- Joins a gripper to a robot arm and passes its air and control lead. Datum: centre of the underside.
- Arm above, ISO 9409-1-80-6-M8: 50 H7 recess, 8 mm pin at (-40, 0). M8 x 40 screws with 2 mm washers, from below, at 30, 150, 210 and 330 degrees on an 80 mm circle; they should stand about 14 mm into the arm. A nylon retaining washer, 11.8 x 1 mm, sits on each screw, sunk in the flange's top face.
- Top plate below: 24 mm bore; M6 screws reaching 10 mm in, on a 76 mm circle at 60, 120, 240 and 300 degrees; 5 mm dowel at (-25, 0).
- Air enters from -y and leaves toward +y through G3/8 elbows, 8 mm of thread, axes at z 13. Up to 8 bar.
- Control outlet M14 x 1 toward +x at z 13. Its lead's 12 mm plug must get down to (26, 0).
- Emergency stop: 1030 N and 71 N m tilting.
- 200 a year.

The screw length sets the thickness. With a 1 mm deep washer seat, a 25 mm flange lets the 40 mm screws stand 14 mm proud. The G3/8 threads then keep 4.7 mm of metal below and 3.7 mm above.

It is turned from 6061-T6 to 100 mm, then milled. Flats 47.5 mm from the centre give the two elbows and the outlet square seats. A straight 9 mm bore joins the air ports, so no cross hole needs plugging. The lead turns down in a 20 x 14 mm pocket, wide enough for its plug.

Four blind bores, 17.5 mm across and 21 mm deep, save about 55 g. They stay 3.7 mm from the air bore, which is ample at 8 bar.

In y the screws stand only 40 mm apart, so a tilt that way puts 71 / (2 x 0.04) = 888 N on each of two screws, plus 1030 / 4 = 258 N of direct pull. That is light work for M8. Two raised segments, 49.95 mm across, centre the flange in the arm.

CAD program (build123d, mm):

```python
"""Flange."""

import math
from build123d import *

M6 = (6, 1, 5)
M14_FINE = (14, 1, 13)
G38 = (16.66, 1.337, 15.25)
M8_CLEAR = 9
DRILL_POINT = 118
LEAD = 0.5  # lead-in at seats and pilots
PRESS = 0.02  # interference of steel pins
FLANGE_D, FLANGE_T, FLANGE_FLAT, FLANGE_PORT_Z = 100, 25, 47.5, 13
ROBOT_PCD, ROBOT_ANGLES, ROBOT_SCREW_L, ROBOT_SCREW_PROUD = 80, (30, 150, 210, 330), 40, 14
PILOT_D, PILOT_BORE, PILOT_H, PILOT_FROM, PILOT_TO = 49.95, 41, 4, -60, 37  # for the arm's 50 H7 recess
PIN_D, PIN_L, PIN_PROUD, RETAINER_D, RETAINER_T = 8, 14, 4, 12, 1
WASHER_T = 2
WASHER_SEAT_D = 14
WASHER_SEAT = FLANGE_T + ROBOT_SCREW_PROUD - ROBOT_SCREW_L + WASHER_T
PIN_DEPTH = PIN_L - PIN_PROUD + 1.5
SPIGOT_D = 23.95
SPIGOT_H = 3
DOWEL_D = 5
DOWEL_X = -25
DOWEL_DEPTH = 9.5
RELIEF_AT, RELIEF_D, RELIEF_DEPTH = 17, 17.5, 21
FLANGE_PCD = 76
FLANGE_ANGLES = (60, 120, 240, 300)
FLANGE_TAP = 12
AIR_D, AIR_TAP, AIR_DRILL = 9, 10.7, 13
CABLE_X = 26
CABLE_POCKET = (20, 14, 20)
OUTLET_TAP = 9
UP = (Align.CENTER, Align.CENTER, Align.MIN)
DOWN = (Align.CENTER, Align.CENTER, Align.MAX)


def sin(degrees):
    return math.sin(math.radians(degrees))


def cos(degrees):
    return math.cos(math.radians(degrees))


def tan(degrees):
    return math.tan(math.radians(degrees))


def polar(radius, angles):
    return [(radius * cos(a), radius * sin(a)) for a in angles]


def quartet(x, y):
    return [(x, -y), (x, y), (-x, y), (-x, -y)]


def facing(point, normal, x_dir=None):
    """A place on a face, with z along the face's normal."""
    return Location(Plane(point, x_dir=x_dir, z_dir=normal))


ROBOT_SCREWS, FLANGE_SCREWS = polar(ROBOT_PCD / 2, ROBOT_ANGLES), polar(FLANGE_PCD / 2, FLANGE_ANGLES)


def bore(d, depth, lead=0, point=False):
    """Cuts a hole down from the current places; a drilled one ends in the drill's point."""
    Cylinder(d / 2, depth, align=DOWN, mode=Mode.SUBTRACT)
    if point:
        with Locations((0, 0, -depth)):
            Cone(0, d / 2, d / 2 / tan(DRILL_POINT / 2), align=DOWN, mode=Mode.SUBTRACT)
    if lead:
        Cone(d / 2, d / 2 + lead, lead, align=DOWN, mode=Mode.SUBTRACT)


def pilot_depth(thread, depth):
    return round(depth + 2.5 * thread[1], 1)


def tapped(thread, depth, drilled=None):
    """Cuts a blind thread; with `drilled`, its pilot hole has a flat bottom at that depth."""
    bore(thread[2], drilled or pilot_depth(thread, depth), point=not drilled)
    bore(thread[0], depth)


def pilot_outline():
    """The two segments that centre the flange in the arm's recess."""
    width = (PILOT_D - PILOT_BORE) / 2
    with BuildSketch() as segments:
        with BuildLine():
            arc = CenterArc((0, 0), (PILOT_BORE + width) / 2, PILOT_FROM, PILOT_TO - PILOT_FROM)
        SlotArc(arc, width)
        mirror(about=Plane.YZ)
    return segments.sketch


FLANGE_FACES = [(0, -1, 0), (0, 1, 0), (1, 0, 0)]  # air in, air out, control lead


def on_flange(normal, z=0, x_dir=None):
    return facing(Vector(normal) * FLANGE_FLAT + (0, 0, z + FLANGE_PORT_Z), normal, x_dir)


segments = pilot_outline()
with BuildPart() as flange:
    Cylinder(SPIGOT_D / 2, SPIGOT_H, align=DOWN)
    chamfer(flange.faces().sort_by(Axis.Z)[0].edges(), LEAD)
    Cylinder(FLANGE_D / 2, FLANGE_T, align=UP)
    with BuildSketch(Plane.XY.offset(FLANGE_T)):
        add(segments)
    extrude(amount=PILOT_H)
    with Locations([on_flange(normal) for normal in FLANGE_FACES]):
        Box(FLANGE_D, FLANGE_D, FLANGE_D, align=UP, mode=Mode.SUBTRACT)
    with Locations([on_flange(normal) for normal in FLANGE_FACES[:2]]):
        tapped(G38, AIR_TAP, AIR_DRILL)
        bore(AIR_D, FLANGE_FLAT)
    with Locations(on_flange(FLANGE_FACES[2])):
        tapped(M14_FINE, OUTLET_TAP, FLANGE_FLAT - CABLE_X)
    with Locations((0, 0, FLANGE_T)):
        with Locations(ROBOT_SCREWS):
            bore(M8_CLEAR, FLANGE_T)
            bore(RETAINER_D, RETAINER_T)
        with Locations((-ROBOT_PCD / 2, 0)):
            bore(PIN_D - PRESS, PIN_DEPTH, point=True)
    with Locations(facing((0, 0, 0), (0, 0, -1), (1, 0, 0))):  # the underside
        with Locations(ROBOT_SCREWS):
            bore(WASHER_SEAT_D, WASHER_SEAT)
        with Locations(FLANGE_SCREWS):
            tapped(M6, FLANGE_TAP)
        with Locations((DOWEL_X, 0)):
            bore(DOWEL_D - PRESS, DOWEL_DEPTH, point=True)
        with Locations(quartet(RELIEF_AT, RELIEF_AT)):
            bore(RELIEF_D, RELIEF_DEPTH)
    with BuildSketch():  # the control lead turns down in this pocket
        with Locations((CABLE_X, 0)):
            SlotOverall(*CABLE_POCKET[:2])
    extrude(amount=CABLE_POCKET[2], mode=Mode.SUBTRACT)

result = flange.part
```
